A tilting mirror of nearly 6 kg hangs between two posts on metal studs, and each stud needs a bracket that joins it to the mirror's wooden board: two per table, 600 a year. Take the stud's axis as datum. The board's back face lies 4 mm behind it, and a pocket there, 18 mm high and centred on the axis, reaches 5.5 mm in front of it. Along the axis there is 10 mm for the bracket, between the stud's shoulder and its end. The stud's end is knurled, 6.03 mm in diameter, and must sit fast: friction at the post puts 0.55 N m through it each time the mirror is tilted, besides about 30 N of weight.

The stud must not turn in the bracket, or the mirror would move loosely before the friction at the post took hold. I therefore ream a 6 mm hole for the 6.03 mm knurled end and press it in. Around the hole is a round boss of 10 mm, which leaves a 2 mm wall and stays 0.5 mm off the pocket's floor.

Feet 3 mm thick lie on the board's back and spread 54 mm in height, well past the 18 mm pocket. Two countersunk 3 x 12 mm screws, 42 mm apart, then go 9 mm into the board where it is its full 12 mm thick, and turn the torque into a small couple: 0.55 / 0.042 = 13 N.

Where boss meets feet I put 3.5 mm radii. They stiffen the root, which becomes 17 mm high there and still enters the pocket.

Brass cuts and reams easily. The profile is constant over the 10 mm width, so it can be cut from flat stock without tooling.

CAD program (FreeCAD, mm):

```python
"""Pivot bracket. Its feet lie on the back of the mirror board, and its boss dips into the pocket."""

import FreeCAD as App
import Part
from FreeCAD import Vector

FITTING_SCREW = (3, 12)
CLEAR = 3.5
BOARD_T = 12
BOARD_FACE = 8  # in front of the pivots
BORE = 6
BRACKET_L, BRACKET_W, BRACKET_T, BRACKET_PITCH, BOSS_D, BOSS_R = 54, 10, 3, 42, 10, 3.5
BOTH = (-1, 1)

seat = BOARD_T - BOARD_FACE
back = seat + BRACKET_T
z0 = -BRACKET_W / 2

boss = Part.Arc(
    Vector(-BOSS_D / 2, 0, z0),
    Vector(0, -BOSS_D / 2, z0),
    Vector(BOSS_D / 2, 0, z0),
).toShape()
feet = Part.makePolygon([
    Vector(BOSS_D / 2, 0, z0),
    Vector(BOSS_D / 2, seat, z0),
    Vector(BRACKET_L / 2, seat, z0),
    Vector(BRACKET_L / 2, back, z0),
    Vector(-BRACKET_L / 2, back, z0),
    Vector(-BRACKET_L / 2, seat, z0),
    Vector(-BOSS_D / 2, seat, z0),
    Vector(-BOSS_D / 2, 0, z0),
])
result = Part.Face(Part.Wire([boss] + feet.Edges)).extrude(Vector(0, 0, BRACKET_W))

corners = [
    e for e in result.Edges
    if abs(abs(e.CenterOfMass.x) - BOSS_D / 2) < 1e-6 and abs(e.CenterOfMass.y - seat) < 1e-6
]
result = result.makeFillet(BOSS_R, corners)

result = result.cut(Part.makeCylinder(BORE / 2, BRACKET_W + 2, Vector(0, 0, z0 - 1)))

down = Vector(0, -1, 0)
for s in BOTH:
    x = s * BRACKET_PITCH / 2
    result = result.cut(Part.makeCylinder(CLEAR / 2, BRACKET_T + 2, Vector(x, back + 1, 0), down))
    # 90 degree countersink, as deep as its radius
    result = result.cut(Part.makeCone(FITTING_SCREW[0], 0, FITTING_SCREW[0], Vector(x, back, 0), down))

Part.show(result)
```
